The lid closes the opening in a drone's top ring from below. It carries a satellite compass and keeps rain off the battery. We build 20 aircraft a year.

Datum: the centre of the ring's flat underside.

- The ring's opening is 145 mm across. Its drains begin 0.8 mm above the underside.
- M3 threads face down in the ring at radius 78 mm, at 90, 210 and 330 degrees.
- Room below the ring: radius 90 mm, and 5.7 mm down to the battery's straps.
- The compass's post stands at (49, 29), held by two 2.2 mm screws from below, 7 mm either side in y.
- The compass's lead comes through a grommet for a 12 mm hole in a 2 mm panel, at (48, -36).
- A whip aerial with a 4 mm stem stands at (2, 38).
- No standing water, and no leak at the joint.

Water decides the section. The lid is a stepped disc: a 1.2 mm flange, 168 mm across, lies against the ring's underside in sealant, and a raised floor fills the opening with 0.2 mm of play. The floor is 2 mm thick in all, so it stands 0.8 mm above the joint. That is level with the drains, so rain runs out. The gap round the floor would still hold water on the seam, so it is filled flush with sealant.

The same 2 mm suits the grommet. The flange takes only 1.2 mm of the room below and leaves space for the screw heads.

Three 3.4 mm holes take the ring's screws. Two 2.6 mm holes hold the post, and a pair keeps the compass from turning as one screw would not. The grommet gets 12 mm and the aerial 4.2 mm. These last four holes lie in the wet floor, so the post's foot, the grommet and the aerial are bedded in sealant too.

PETG, printed flat with the flange down, suits a thin disc in small numbers. The step grows upward and needs no support.

The model, in FreeCAD:

```python
"""Lid. z = 0 is the flange's lower face; the ring's underside, the datum, is at z = 1.2."""

import math
import FreeCAD as App
import Part
from FreeCAD import Vector

WALL = 2
FIT = 0.2  # play between printed pieces
M3_CLEAR = 3.4
CLEAR_22 = 2.6
RING_OPENING_R = 72.5
LID_R = 84
LID_SCREW_R = 78
LID_FLANGE = 1.2
SHELL_ANGLES = (30, 150, 270)  # the lid's screws stand 60 degrees further round
PUCK_AT = (49, 29)
POST_FOOT = 14
PUCK_LEAD_AT, WHIP_AT = (48, -36), (2, 38)
PUCK_GROMMET = (12, 2.5, 15, 1.5)


def polar(r, angle):
    return r * math.cos(math.radians(angle)), r * math.sin(math.radians(angle))


def hole(r, x, y):
    return Part.makeCylinder(r, WALL, Vector(x, y, 0))


LID_SCREWS = [polar(LID_SCREW_R, a + 60) for a in SHELL_ANGLES]
POST_SCREWS = [(0, s * POST_FOOT / 2) for s in (-1, 1)]

lid = Part.makeCylinder(LID_R, LID_FLANGE)
lid = lid.fuse(Part.makeCylinder(RING_OPENING_R - FIT, WALL))  # the dish's floor stands above the joint
lid = lid.removeSplitter()

holes = [hole(M3_CLEAR / 2, x, y) for x, y in LID_SCREWS]
holes += [hole(CLEAR_22 / 2, PUCK_AT[0] + x, PUCK_AT[1] + y) for x, y in POST_SCREWS]
holes.append(hole(PUCK_GROMMET[0] / 2, *PUCK_LEAD_AT))
holes.append(hole(2.1, *WHIP_AT))
lid = lid.cut(holes)

result = lid.removeSplitter()
Part.show(result)
```
